- Front wall of an upright in a closed riveting ring. A second wall stands 980 mm behind it. It has the same outline, and two hand holes 400 mm wide and 300 mm high, centred at x = 2,600, z = 1,500 and 3,080.
- x is from the ring's centreline, z from the floor.
- It stands on a flange at z = 1,119 (x 2,220 to 3,050) and meets another at z = 5,021 (x 2,120 to 2,880).
- Two skins fit between the walls. The inner one's exposed face is at x = 2,270 up to z = 4,240, then leans to 2,180 at the top. The outer one's runs from 2,990 to 2,850.
- A strut pad 340 mm wide is welded on its front, centred at x = 2,650, z 3,400 to 4,340.
- Each rivet pulls the two walls with up to 52 kN; they should stretch less than 0.1 mm.
- Six a year.

Stretch decides here, not strength. Both walls are 20 mm S355. This one is 628 mm wide at its narrowest, and the second has 270 mm left beside its upper hand hole. Even if they were so narrow over their whole height, they would give 52,000 × 3,902 ÷ (210,000 × (628 + 270) × 20) = 0.05 mm at 3 MPa, before the skins help.

The wall is one laser-cut plate, 3,902 mm high. Both long edges stand 10 mm beyond the skins' faces, which leaves a ledge for a fillet weld from outside without edge preparation. That makes it 740 mm wide at the foot and 690 mm at the head. The narrowest place is at the knee, where the inner edge turns inward toward the upper flange.

The plate has no openings, so the strut pad has solid metal behind it.

CAD program (build123d, mm):

```python
"""Upright web."""

from functools import cache
from build123d import *

WALL = 20
LAND = 10  # webs stand this far past a skin, for the fillet weld
SEAT = 0.5  # ground off the seats of rails and blocks and the ring's joint faces, after welding and straightening
FLANGE = 40 - SEAT  # bolted flanges of the ring
RING_X = 3000
RING_IN = 2270
STUB_Z = 1040
TOP_Z = 5100
UPRIGHT_KNEE = 4240
UPRIGHT_HEAD = (2180, 2860)


def front(y=0):
    """Sketch plane (x, z), facing -y."""
    return Plane.XZ.offset(-y)


def outline(plane, points, radius=0):
    with BuildSketch(plane) as sketch:
        Polygon(*points, align=None)
        if radius:
            fillet(sketch.vertices(), radius)
    return sketch.sketch


UPRIGHT_Z = (STUB_Z + 2 * FLANGE, TOP_Z - 2 * FLANGE)
UPRIGHT_INNER = [(RING_IN, UPRIGHT_Z[0]), (RING_IN, UPRIGHT_KNEE), (UPRIGHT_HEAD[0], UPRIGHT_Z[1])]
UPRIGHT_OUTER = [(RING_X, UPRIGHT_Z[0]), (UPRIGHT_HEAD[1], UPRIGHT_Z[1])]


@cache
def make_upright_web():
    with BuildPart() as plate:
        extrude(outline(front(), [*UPRIGHT_OUTER, *[(x - LAND, z) for x, z in reversed(UPRIGHT_INNER)]]), WALL / 2, both=True)
    return plate.part


result = make_upright_web()
```
